A commutator with a brittle moulded insulating body has to be pressed on a motor shaft. Please design the piece between that body and the shaft.

The shaft's ground seat is 5.422 mm (+0.002/-0.003) and 17.7 mm long, measured from its coil-side end. A bearing begins where the seat ends and must stay clear. The commutator comes on from the bearing's side, coil end first. The body is moulded round the outside of your piece, and copper bars in it reach in to R5.2; at least 1.5 mm of insulation must remain under them.

In service it holds against brush drag, under 0.05 N m, and must never shift along the shaft. We need 200,000 a year.

A moulded bore can't hold a press fit's tolerance, and pressing would score and crack it. A steel tube takes the sliding and part of the stretch instead.

Mild steel S235 is enough. The tube is sawn to 17.3 mm, 0.4 mm short of the bearing, and reamed to 5.4 mm H7, which makes it 0.007 to 0.024 mm tight. At the loosest, with 0.001 mm lost to flattened roughness, about 46 MPa over 17 mm holds some 3.6 N m at a friction of 0.1, far above brush drag. In tighter pairs the thin wall yields rather than cracks. It still widens a little, so the first moulded bodies need checking for cracks.

The outside is 7 mm: a wall of 0.8 mm, with 1.7 mm of insulation left under the bars. A 0.3 mm countersink at the coil end, which goes on first, leads the bush onto the seat.

The model, in OpenSCAD:

```openscad
// Commutator bush.

$fn = 96;

BAR_L = 15;
// how far the moulded body runs past the copper bars, at the coil end and at the bearing's
HUB_NOSE = 1.8;
HUB_LIP = 0.5;
HUB_CHAMFER = 0.3;  // depth of the countersink
// a steel bush takes the press fit off the brittle hub
BUSH_D = 7;
BUSH_BORE = 5.4;
HUB_L = HUB_NOSE + BAR_L + HUB_LIP;

rotate_extrude()
    polygon([
        [BUSH_BORE / 2 + HUB_CHAMFER, 0],
        [BUSH_D / 2, 0],
        [BUSH_D / 2, HUB_L],
        [BUSH_BORE / 2, HUB_L],
        [BUSH_BORE / 2, HUB_CHAMFER]
    ]);
```
